A wafer robot's drum rises 170 mm out of its covered frame. This part closes the frame's top round the drum, just below the wafers.
- Nothing may rub on the drum, which is 132 mm across: the room is ISO class 3. Keep the opening round it small.
- Datum: axis of turn, y rearward; z 0 is the top of the plate and post below, mm.
- Front plate: M4 threads at x 0 and ±68, and 4 mm dowels standing 4 proud at x ±33, all at y −100.5.
- Rear post: M4 threads at x ±35, y 72.5.
- Covers: 225 × 217 inside, corner radius 16.5, ending at z 6.
- Belt idler bracket: top at z −4. An M4 screw at x 78, y −73.25 draws it upward.
- Upper lift bumper: hangs under this part by an M4 stud at x 0, y −73.5, pointing up. It stops 7.7 kg at 150 mm/s while the motor pushes with 44 N; assume it gives 1 mm.
- Yearly number: 100.

A rubbing seal would shed particles below the wafer, so the deck closes on the drum with a gap alone. Its hole is 134 mm across, which leaves 1 mm all round. Two dowels in the front plate keep the hole central; one enters a round hole and the other a slot that takes up the error in their pitch.

The deck is milled from 6061-T6 aluminium, 6 mm thick, and black anodised. Its outline of 224.4 × 216.4 mm leaves 0.3 mm to the covers, and its top lies flush with their edges.

The bumper's average load is ½ × 7.7 × 0.15² / 0.001 + 44 = about 131 N. Its force rises from nothing as it gives, so the peak is about twice that, 262 N. It acts 27 mm from the front screws, which is 7.1 N m. If only 50 mm of the deck's width takes this, less 9 mm for the middle screw's head, the stress is 7,100 / (41 × 6² / 6) = 29 MPa, about a tenth of what makes 6061-T6 yield.

All screws are countersunk. The belt's tension screw also bears in a countersink here, so it can be turned from above.

The model, in CadQuery:

```python
"""Top deck."""

import cadquery as cq

CLEARANCE = {2: 2.4, 3: 3.4, 4: 4.5, 5: 5.5}
FLAT = "ISO10642"
HEAD = {FLAT: {3: (6.72, 1.86, 2), 4: (8.96, 2.48, 2.5)}}  # across, high, key
LEAD_IN = 0.5
PIN_PLAY = 0.03
PIN_SLOT = 1.5
COVER_W = 228
COVER_R = 18
COVER_D = 220
SHEET = 1.5
DIMPLE_H = 2
COVER_SCREW_X = 33
PLATE_T = 12
TOP_T = 6
DECK_PLAY = 0.3
TOP_GAP = 1
POST_T = 8
COVER_SPACER = 30
POST_SPAN = 70
TOP_PITCH = 68
PLATE_Y = -COVER_D / 2 + SHEET + DIMPLE_H
PLATE_BACK = PLATE_Y + PLATE_T
POST_BACK = -PLATE_Y - COVER_SPACER
BUMPER_M = 4
BUMPER_Y = -73.5
DRIVE_X = 78
BELT_Y = -44
XL_PULLEY_W = 14
IDLER_FACE = BELT_Y - XL_PULLEY_W / 2 - 1
DRUM_D = 132
DRUM_R = DRUM_D / 2

SCREW_M = 4
DOWEL_D = 4
PLATE_MID = PLATE_Y + PLATE_T / 2
POST_MID = POST_BACK - POST_T / 2

TOP_SCREWS = [*[(k * TOP_PITCH, PLATE_MID) for k in (-1, 0, 1)],
              *[(side * POST_SPAN / 2, POST_MID) for side in (-1, 1)]]
TENSION_SCREW = (DRIVE_X, (PLATE_BACK + IDLER_FACE) / 2)

inset = SHEET + DECK_PLAY

part = (
    cq.Workplane("XY")
    .rect(COVER_W - 2 * inset, COVER_D - 2 * inset)
    .extrude(TOP_T)
    .edges("|Z")
    .fillet(COVER_R - inset)
    .faces(">Z")
    .workplane(origin=(0, 0, TOP_T))
    .hole(2 * (DRUM_R + TOP_GAP))
    .faces(">Z")
    .edges()
    .chamfer(LEAD_IN)
)

# Clearance holes with their countersinks
part = (
    part.faces(">Z")
    .workplane(origin=(0, 0, TOP_T))
    .pushPoints([*TOP_SCREWS, TENSION_SCREW])
    .cskHole(CLEARANCE[SCREW_M], HEAD[FLAT][SCREW_M][0], 90)
)

# A hole for the first dowel, and for the second a slot that takes up the error in their pitch.
part = (
    part.faces(">Z")
    .workplane(origin=(0, 0, TOP_T))
    .pushPoints([(-COVER_SCREW_X, PLATE_MID)])
    .hole(DOWEL_D + PIN_PLAY)
    .faces(">Z")
    .workplane(origin=(0, 0, TOP_T))
    .pushPoints([(COVER_SCREW_X, PLATE_MID)])
    .slot2D(PIN_SLOT * DOWEL_D + PIN_PLAY, DOWEL_D + PIN_PLAY)
    .cutThruAll()
)

result = (
    part.faces(">Z")
    .workplane(origin=(0, 0, TOP_T))
    .pushPoints([(0, BUMPER_Y)])
    .hole(BUMPER_M)
)
```
